Design the upright shaft of a mulching rotor that turns at 2,670 rpm and is hit by stones; 120 a year. Heights count up from the underside of the lower bearing, which is also the bottom of the fixed housing. Two 35 × 72 × 17 mm ball bearings sit at 0 to 17 and 78 to 95 mm with a loose spacer between them, and a belt pulley with a 30 mm bore and an 8 mm keyway sits at 95 to 167 mm, with a 44 mm washer, 4 mm thick, on top. Below, a 15 mm thick knife carrier has its top face at -25 mm, a 30.4 mm centre hole and four M12 clearance holes on a 64 mm circle. A jam puts 145 N m through the shaft, and the belt pulls sideways with 4 kN at heights up to 149 mm.

I turn the spindle in one piece from 42CrMo4, with its flange, so no joint lies between flange and bearings. The flange is 90 mm in diameter and 21 mm thick, with four M12 threads. It stays 4 mm below the housing, and a 30 mm spigot under it centres the carrier.

A 44 mm collar meets the lower inner ring. Above it the 35.01 mm journal is a light press fit for both bearings. It stops 1 mm below the top of the upper ring, and the shaft ends 1 mm below the top of the pulley. An M12 screw in the shaft's end, with the washer under its head, therefore clamps pulley, rings and spacer in one stack against the collar.

The pulley seat is 29.98 mm, with a milled keyseat for a key 50 mm long. There 145 N m gives about 30 MPa in torsion, with the keyseat taken off. The belt's 4 kN acts up to 55 mm above the step, which gives 83 MPa in bending. The margin is for blows on the knives.

CAD program (CadQuery, mm):

```python
"""Rotor spindle. Z is up, and the brief's height 0 lies at z = -280."""

import cadquery as cq

CARRIER_PCD = 64
SPINDLE_Z = (-280, -185)
PULLEY_L = 72

SPINDLE_TOP, KEY_Z, KEY_L = SPINDLE_Z[1] + PULLEY_L - 1, SPINDLE_Z[1] + PULLEY_L / 2, 50

(low, high), top = SPINDLE_Z, SPINDLE_TOP

spindle = (
    cq.Workplane("XZ")
    .moveTo(0, low - 31)
    .lineTo(30 / 2 - 1, low - 31)
    .line(1, 1)
    .lineTo(30 / 2, low - 25)
    .lineTo(90 / 2 - 1, low - 25)
    .line(1, 1)
    .lineTo(90 / 2, low - 5)
    .line(-1, 1)
    .lineTo(44 / 2, low - 4)
    .lineTo(44 / 2, low)
    .lineTo(35.01 / 2, low)
    .lineTo(35.01 / 2, high - 2)
    .line(-1, 1)
    .lineTo(29.98 / 2, high - 1)
    .lineTo(29.98 / 2, top - 1)
    .line(-1, 1)
    .lineTo(12 / 2, top)
    .lineTo(12 / 2, top - 25)
    .lineTo(10.2 / 2, top - 25)
    .lineTo(10.2 / 2, top - 30)
    .lineTo(0, top - 33)
    .close()
    .revolve(360, (0, 0, 0), (0, 1, 0))
)

carrier_holes = (
    cq.Workplane("XY", origin=(0, 0, low - 26))
    .polarArray(CARRIER_PCD / 2, 45, 360, 4)
    .circle(12 / 2)
    .extrude(23)
)

# DIN 6885 keyseat
keyseat = cq.Workplane("YZ", origin=(11, 0, KEY_Z)).slot2D(KEY_L, 8, 90).extrude(9)

result = spindle.cut(carrier_holes).cut(keyseat)
```
